As a progressive die closes, its stripper lowers a 1.5 mm steel strip onto the die, and at station 10 the spine of the unfinished lever overhangs with nothing beneath it. It needs a support there, level with the die face, which lies 35 mm above the 32 mm thick steel die plate; from the middle of that support, the room ends 20 mm to the right, where an arm swings down, 40 mm to the left at a screw's counterbore, 31 mm to the rear at a bending steel and 35 mm to the front at the die plate's edge. Nothing is cut or bent over it, but take the stripper's whole spring force as the worst case, 6 × 281 N/mm × 17 mm = 28.7 kN, 40 times a minute on oily strip; one is needed this year.

The support only has to carry the spine at the right height, so a plain block will do. I mill it from pre-hardened 42CrMo4 bar, which stands repeated blows without being quenched, and grind it to 35 mm.

At 32 × 54 mm it keeps 4 mm from the swinging arm and from the bending steel. Its top face, less the screw holes, is about 1,360 mm², so the worst case gives 28,700 / 1,360 = 21 N/mm².

Two M8 screws hold it, 30 mm apart. Their heads bear 19 mm above the die plate, so screws 35 mm long have 16 mm of thread in it, and the heads end 8 mm below the top, clear of the strip. There are no dowels: the block touches the strip only from below, so the 0.5 mm of play round each screw does no harm. The upright corners have 3 mm chamfers.

The model, in FreeCAD:

```python
"""Spine rest."""

import FreeCAD as App
import Part
from FreeCAD import Vector

CORNER = 6

DIE_T = 35
REST, REST_SCREW_Y, REST_SEAT = (32, 54), (-15, 15), 19  # the screws' heads bear so far above the die plate
METRIC = {8: (1.25, 9, 13, 6, 15)}


def bores(part, places, d, z0, z1):
    return part.cut([Part.makeCylinder(d / 2, abs(z1 - z0), Vector(x, y, min(z0, z1))) for x, y in places])


def counterbores(part, places, m, head_face, far_face, depth):
    part = bores(part, places, METRIC[m][1], head_face, far_face)
    return bores(part, places, METRIC[m][4], head_face, head_face - depth)


def break_corners(part, height, size=CORNER):
    edges = [e for e in part.Edges if abs(e.CenterOfMass.z - height / 2) < 1e-6]
    return part.makeChamfer(size, edges)


height = DIE_T
block = Part.makeBox(*REST, height, Vector(-REST[0] / 2, -REST[1] / 2, 0))
block = break_corners(block, height, CORNER / 2)
block = counterbores(block, [(0, y) for y in REST_SCREW_Y], 8, height, 0, height - REST_SEAT)

result = block.removeSplitter()
Part.show(result)
```
